This plate is one half of a pivot between two toy blocks, and 160,000 are needed a year. Take its outer face as z = 0. It sits on a block with 7 mm square sockets, 8.5 mm deep, at (5, 5) and (-5, -5) from the axis.

The counter plate is acetal, 20 mm square. Its thrust face, 12.4 to 18 mm in diameter, is at z = 2.25. Inside that is a groove, 12 mm outside and 8.6 mm inside diameter, with its floor at z = 4. The middle of the counter plate reaches from z = 3 to z = 4.2, where the pin's head bears, and has a 3 mm hole.

An ABS pin, 2.8 mm thick and 3.3 mm long under its head, comes through that hole and must stay in your plate for good. The underside of its head belongs at z = 4.25. Loads are 20 N across the axis and 60 N of pull along it, turning at up to 55 rpm.

ABS suits both neighbours: it runs against acetal without rubbing on its own kind, and it can be welded to the ABS pin.

The plate is 2.2 mm thick, which leaves 0.05 mm at the thrust face. A ring journal of 11.8 mm outside and 9 mm inside diameter stands 1.6 mm high. It has 0.2 mm of play in the groove and stops 0.2 mm short of its floor.

A 5.6 mm boss in the middle gives the pin more depth. The hole's floor is at z = 4.25 - 3.3 = 0.95, so the pin stops there and sets the end play by itself.

The pin is welded ultrasonically. As moulded, the lowest 1 mm of the hole is 2.5 mm wide under a 2.8 mm pilot, and the melt runs into a 1.4 mm well through the floor. With 0.7 mm of sound weld, 60 N gives 60/(π x 2.8 x 0.7) = 10 MPa.

CAD program (CadQuery, mm):

```python
"""Rotary journal. The plate with the ring journal, and a boss that the pin is welded into. Drawn as welded; for the mould, set welded to False, and its hole steps in below a pilot."""

import cadquery as cq

CELL = 10  # one socket to a cell
BLOCK = 2 * CELL
UNDER = 0.1  # bodies stay under the pitch, so that stacks don't bind
WALL = 1.5
EDGE = 0.3
SOCKET = CELL - 2 * WALL
TIGHT = 0.02  # interference of studs: blocks and plugs pull apart by hand
STUD = SOCKET + TIGHT
STUD_LENGTH = 8
STUD_HOLLOW = 4.5
STUD_CORNER = 0.6
LEAD_IN = 0.4
DRAFT = 0.5  # studs and sockets share it, and so grip along their whole length
PLAY = 0.2  # running fits, on the diameter
CORNER = WALL / 2
WELD_TIGHT, WELD_DEEP = 0.3, 1  # ultrasonic shear joints: moulded so tight on the diameter, over this depth, and drawn as welded
Q = CELL / 2  # from a block's middle to a socket's
ROTARY = 5.5
ROTARY_PLATE = 2.2
ROTARY_CORNER = 3
ROTARY_EDGE = 0.6
JOURNAL_D, JOURNAL_BORE_D, JOURNAL_LENGTH = 11.8, 9, 1.6
PIVOT_FLOAT = 0.05  # at the thrust ring, and again under the pin's head: the plates rock half a degree
PIVOT_D = 2.8
PIVOT_LENGTH = 3.3
PIVOT_WELL, PIVOT_WEB, PIVOT_BOSS_D = 1.3, 1.2, 5.6
FLASH_WELL_D = 1.4  # under the pin's tip, it takes the weld's melt
PIVOT_Z = PIVOT_WELL - PIVOT_FLOAT  # underside of the pin's head, measured from the counter plate's outer face at z = ROTARY


def rounded_square(size, radius):
    return cq.Sketch().rect(size, size).vertices().fillet(radius)


def cylinder(diameter, height, z=0):
    return cq.Workplane("XY", origin=(0, 0, z)).circle(diameter / 2).extrude(height)


def stud():
    """The hollow square stud, standing on z = 0. Its hollow has round corners, where it stays in a socket"""
    hollow = (
        cq.Workplane("XY", origin=(0, 0, STUD_LENGTH))
        .transformed(rotate=(180, 0, 0))
        .placeSketch(rounded_square(STUD_HOLLOW, CORNER))
        .extrude(STUD_LENGTH, taper=DRAFT)
    )
    return (
        cq.Workplane("XY")
        .placeSketch(rounded_square(STUD, STUD_CORNER))
        .extrude(STUD_LENGTH, taper=DRAFT)
        .faces(">Z")
        .edges()
        .chamfer(LEAD_IN)
        .cut(hollow)
    )


def rotary_plate():
    """Either plate of a rotary block: its outer face on z = 0, two studs below it."""
    plate = (
        cq.Workplane("XY")
        .rect(BLOCK - UNDER, BLOCK - UNDER)
        .extrude(ROTARY_PLATE)
        .edges("|Z")
        .fillet(ROTARY_CORNER)
        .faces("|Z")
        .edges()
        .fillet(ROTARY_EDGE)
    )
    hanging = stud().rotate((0, 0, 0), (1, 0, 0), 180)
    for s in (1, -1):
        plate = plate.union(hanging.translate((s * Q, s * Q, 0)))
    return plate


welded = True

end, boss = ROTARY_PLATE + JOURNAL_LENGTH, ROTARY - PIVOT_WELL - PIVOT_WEB - PLAY
bore, outer, floor = JOURNAL_BORE_D / 2, JOURNAL_D / 2, ROTARY - PIVOT_Z - PIVOT_LENGTH

journal = (
    cq.Workplane("XZ")
    .polyline([(bore, ROTARY_PLATE), (outer, ROTARY_PLATE), (outer, end - EDGE), (outer - EDGE, end), (bore, end)])
    .close()
    .revolve(360, (0, 0, 0), (0, 1, 0))
)
mouth = cq.Solid.makeCone(PIVOT_D / 2 - EDGE, PIVOT_D / 2 + EDGE, 2 * EDGE, pnt=cq.Vector(0, 0, boss - 2 * EDGE))

result = (
    rotary_plate()
    .union(journal)
    .union(cylinder(PIVOT_BOSS_D, boss))
    .edges("%CIRCLE")
    .filter(lambda e: e.IsClosed() and abs(e.Center().z - ROTARY_PLATE) < PIVOT_FLOAT)
    .fillet(EDGE)
    .cut(cylinder(PIVOT_D if welded else PIVOT_D - WELD_TIGHT, PIVOT_LENGTH, floor))  # the floor of this hole sets the float
    .cut(cylinder(PIVOT_D, PIVOT_LENGTH, floor + WELD_DEEP))
    .cut(cylinder(FLASH_WELL_D, floor))
    .cut(cq.Workplane(obj=mouth))
)
```
